Each of a robot's four lead-acid batteries stands on the floor plate in a bay that is filled from above. Something has to hold it down and keep it from sliding.

Datum: the battery's centre on the floor, y along its length.
- Battery: 98 × 151 × 95 mm high, 4.2 kg. Two poles, 10 mm square and 8 mm high, stand on top at (±36, 62.5).
- The floor has M4 threads at (±11, ±90.5), 5 mm deep.
- The bay's opening is 110 mm wide, centred on the battery. A fuse holder begins 100 mm from the datum along y.
- Foam is at hand: 5 mm thick for the top, to be squeezed to 3.5, and 3 mm for the sides.
- If the robot tips over, the part bears 41 N in any direction.
- It must come off with a screwdriver from above. 20 a year.

A cross of 2 mm 5052 sheet holds the battery in all directions with one piece. It is laser-cut flat and bent on the brake; this alloy bends well at the 2 mm inside radius used here.

The long arms run down the battery's ends to the floor and turn out into 18 mm feet, each with two 5 mm holes for M4 screws. The feet end 97.5 mm from the centre, short of the fuse holder. The bay is too narrow for feet at the sides, so the short arms only turn down as 20 mm lips. Over them the strap is 106 mm wide and passes the 110 mm opening.

Both arms are 40 mm wide, which leaves 11 mm to the poles. The top lies 98.5 mm above the floor, so the foam is squeezed to 3.5 mm and presses the battery down. Legs and lips stand 2 mm off the battery, where the 3 mm side foam takes up the play.

The model, in CadQuery:

```python
"""Battery strap."""

import cadquery as cq

BATTERY = (98, 151, 95)
BATTERY_PLAY = 2
PAD_SQUEEZED = 3.5
STRAP_T, STRAP_W, STRAP_FOOT, STRAP_LIP, STRAP_SCREWS = 2, 40, 18, 20, 22

STRAP_HALF, STRAP_WIDE, STRAP_H = BATTERY[1] / 2 + BATTERY_PLAY + STRAP_T, BATTERY[0] / 2 + BATTERY_PLAY, BATTERY[2] + PAD_SQUEEZED


def make_battery_strap():
    high, wide = STRAP_H, STRAP_WIDE
    top = high + STRAP_T
    inner, foot = STRAP_HALF - STRAP_T, STRAP_HALF + STRAP_FOOT
    inside_r, outside_r = STRAP_T, 2 * STRAP_T

    def is_bend(edge):
        return abs(edge.Center().y) < foot - 1

    def is_inside(edge):
        return STRAP_T / 2 < edge.Center().z < high + STRAP_T / 2

    # the long strap with its feet
    strap = (
        cq.Workplane("YZ")
        .polyline([
            (-foot, 0), (-inner, 0), (-inner, high), (inner, high), (inner, 0), (foot, 0),
            (foot, STRAP_T), (STRAP_HALF, STRAP_T), (STRAP_HALF, top),
            (-STRAP_HALF, top), (-STRAP_HALF, STRAP_T), (-foot, STRAP_T),
        ])
        .close()
        .extrude(STRAP_W / 2, both=True)
    )
    strap = strap.edges("|X").filter(lambda e: is_bend(e) and is_inside(e)).fillet(inside_r)
    strap = strap.edges("|X").filter(lambda e: is_bend(e) and not is_inside(e)).fillet(outside_r)

    # the cross strap with its lips
    lip_z = high - STRAP_LIP
    cavity = (
        cq.Workplane("XY", origin=(0, 0, lip_z))
        .box(2 * wide, STRAP_W, STRAP_LIP, centered=(True, True, False))
        .edges("|Y and >Z")
        .fillet(inside_r)
    )
    cross = (
        cq.Workplane("XY", origin=(0, 0, lip_z))
        .box(2 * (wide + STRAP_T), STRAP_W, STRAP_LIP + STRAP_T, centered=(True, True, False))
        .edges("|Y and >Z")
        .fillet(outside_r)
        .cut(cavity)
    )

    # screw holes in the feet
    holes = (
        cq.Workplane("XY")
        .rarray(STRAP_SCREWS, 2 * STRAP_HALF + STRAP_FOOT + 4, 2, 2)
        .circle(5 / 2)
        .extrude(STRAP_T)
    )
    return strap.union(cross).cut(holes)


result = make_battery_strap()
```
